A drill rig's column stands on two posts, each hinged at the bottom. This part is one of two side plates that join a post to its hinge; 100 are needed a year. All sizes are from the hinge axis. The post is a box 152.4 mm deep, centred over the axis, and ends 131 mm above it. A hinge boss of 120 mm diameter passes through the plate. On the front, 76.2 mm ahead, a small plate from 49 to 179 mm below carries a lift cylinder that presses down with up to 39 kN per side plate, on a line 159 mm ahead of the axis. A fixed beam, 203 mm high and centred on the axis, has its face 152.4 mm behind. The column leans 30° each way, and the hinge load across the post peaks at 98 kN per side plate.

The plate works as a short cantilever below the post. At the joint, the hinge load gives 98 kN × 131 mm = 12.8 kN·m, and at worst the lift cylinder adds 39 kN × 159 mm = 6.2 kN·m. Together, 19.0 kN·m acts on a section 152.4 mm deep. With 19.05 mm of S355 that is 258 MPa in bending, three quarters of the yield strength. The plate is as deep as the post, so its edges continue the post's front and back faces.

The front edge runs down to 179 mm to hold the cylinder's plate. The back is cut away on a slope from 45 mm below the axis. A square corner there would swing 155 mm back at full lean, in under the fixed beam; the sloped edge stays within about 90 mm.

The outline and boss hole are plasma-cut. The hole is 1.6 mm oversize except at three lands, which are dressed until the boss sits true for welding. At least 15 mm of plate remains beside it.

CAD program (CadQuery, mm):

```python
"""Post foot."""

import cadquery as cq

T19 = 19.05
BEAM = (177.8, 177.8, 9.525)
POST = (177.8, 152.4, 9.525)
WELD_GAP, CUT_GAP = 0.1, 1.6  # on the diameter, where a piece is welded into a tube or a fine hole, and into a plasma-cut one
NEAR_JACK_Z = 240
NOSE_Z = NEAR_JACK_Z + BEAM[1] / 2
BOSS_D = 120
POST_FOOT = 460
TOE_Z = 150


def boss_hole(d, thick):
    """Cut hole for a welded boss: wide for the torch's scatter, but for three lands, which are dressed until the boss sits true on its mandrel."""
    relief = CUT_GAP - WELD_GAP
    return (
        cq.Workplane("XY")
        .transformed(rotate=(0, 0, 30))
        .polygon(3, 2 * relief)
        .offset2D((d + CUT_GAP) / 2 - relief, "arc")
        .extrude(thick)
    )


half, top, toe = POST[1] / 2, POST_FOOT - NOSE_Z, TOE_Z - NOSE_Z

result = (
    cq.Workplane("XY")
    .polyline([(-half, toe), (-20, toe), (half, -45), (half, top), (-half, top)])
    .close()
    .extrude(T19)
    .edges(cq.selectors.NearestToPointSelector((-20, toe, T19 / 2)))
    .fillet(20)
    .edges(cq.selectors.NearestToPointSelector((half, -45, T19 / 2)))
    .fillet(60)
    .cut(boss_hole(BOSS_D, T19))
)
```
